A flat upright shell guards the camera cable on a robot's mast. Its open top needs a cover that also ties it to the mast. Datum: the middle of the shell's top front edge; distances run rearward.

- The shell is 152 mm long and 44 mm wide before paint, with square corners. It is welded from 2 mm steel sheet and painted. Its top 24 mm is straight.
- M4 threads in both flanks, 142 mm back and 9 mm down, are free for fastening.
- A 16 mm cable tube slides up and down through the cover, 62 mm back on the centre line, and must not rub.
- A steel stay from the mast lies flat, its underside 19 mm above the shell. Its M5 screws come from above, 54 and 84 mm back and 19 mm toward the mast.
- Rain, hose spray, bare hands; someone may lean on it with 200 N.
- 200 a year.

The cover has to fill the 19 mm between shell and stay and hold threads there, so a solid block suits it better than folded sheet. It is milled from aluminium 6061-T6 bar, tumbled smooth for hands and anodised. At 200 a year a casting tool is not worth its price.

The block is 168 × 54 × 37 mm. An 18 mm deep pocket goes over the shell's straight top. It is 45 mm wide, which gives 0.5 mm a side and leaves flanks of 4.5 mm. A closer fit of 0.1 mm a side would be too tight: paint takes about 0.08 mm of it, and welded sheet is not true to the 0.02 mm that is left. The pocket's corners have a 4.5 mm radius from the cutter, so it is 4.5 mm longer than the shell at each end; the square corners then fit without filing.

The 19 mm roof takes two M5 threads 10 mm deep without breaking into the pocket. A 22 mm hole leaves 3 mm all round the cable tube. Cross holes of 4.5 mm through the flanks line up with the shell's M4 threads. The screws there bridge the 0.5 mm gap, so they are only turned snug, and thread locker holds them.

The part in CadQuery (millimetres):

```python
"""Shell cap. The middle of the shell's top front edge is at x = 276, y = 0, z = 18; x runs rearward, y toward the mast, and z = 0 is the cap's lower rim."""

import cadquery as cq

DECK_Z = 450
MAST_X = 345
CONDUIT_WAY = 22
SHELL_GAP = 40
SHELL_T = 2
SHELL_REAR = 428
SPINE = 20
SHELL_FRONT = [(290, DECK_Z), (290, 960), (276, 1052), (276, 1076)]
SHELL_CAP_Z = 1058
SHELL_CAP_H = 37
SHELL_CAP_SCREW = 1067
STAY_SCREWS = [(MAST_X - 15, 19), (MAST_X + 15, 19)]
CONDUIT_X = 338
PITCH = {3: 0.5, 4: 0.7, 5: 0.8, 6: 1, 8: 1.25, 10: 1.5, 12: 1.75, 16: 2, 20: 2.5}


def rounded_block(x0, x1, y0, y1, radius, height):
    return (
        cq.Workplane("XY")
        .box(x1 - x0, y1 - y0, height, centered=False)
        .edges("|Z")
        .fillet(radius)
        .translate((x0, y0, 0))
    )


def blind(size, depth):
    """A blind tapped hole from its mouth to the drill's point, three pitches past the thread."""
    core, drilled = round(size - PITCH[size] + 0.01, 1), depth + 3 * PITCH[size]
    return (
        cq.Workplane("XZ")
        .polyline([
            (0, 0),
            (size / 2, 0),
            (size / 2, -depth),
            (core / 2, -depth),
            (core / 2, -drilled),
            (0, -(drilled + 0.3 * core)),
        ])
        .close()
        .revolve(360, (0, 0, 0), (0, 1, 0))
    )


SPINE_X, SHELL_TOP = SHELL_REAR - SPINE / 2, SHELL_FRONT[-1][1]

front, half, depth = SHELL_FRONT[-1][0], SHELL_GAP / 2 + SHELL_T, SHELL_TOP - SHELL_CAP_Z

cap = rounded_block(front - 7, SHELL_REAR + 9, -half - 5, half + 5, 3, SHELL_CAP_H)
cap = cap.cut(
    rounded_block(front - 4.5, SHELL_REAR + 4.5, -half - 0.5, half + 0.5, 4.5, depth)
)  # room for paint and for welded sheet

conduit = cq.Workplane("XY").center(CONDUIT_X, 0).circle(CONDUIT_WAY / 2).extrude(SHELL_CAP_H)
cap = cap.cut(conduit)

for x, y in STAY_SCREWS:
    cap = cap.cut(blind(5, 10).translate((x, y, SHELL_CAP_H)))

screw = (
    cq.Workplane("XZ")
    .center(SPINE_X, SHELL_CAP_SCREW - SHELL_CAP_Z)
    .circle(4.5 / 2)
    .extrude(half + 5, both=True)
)
cap = cap.cut(screw)

result = cap
```
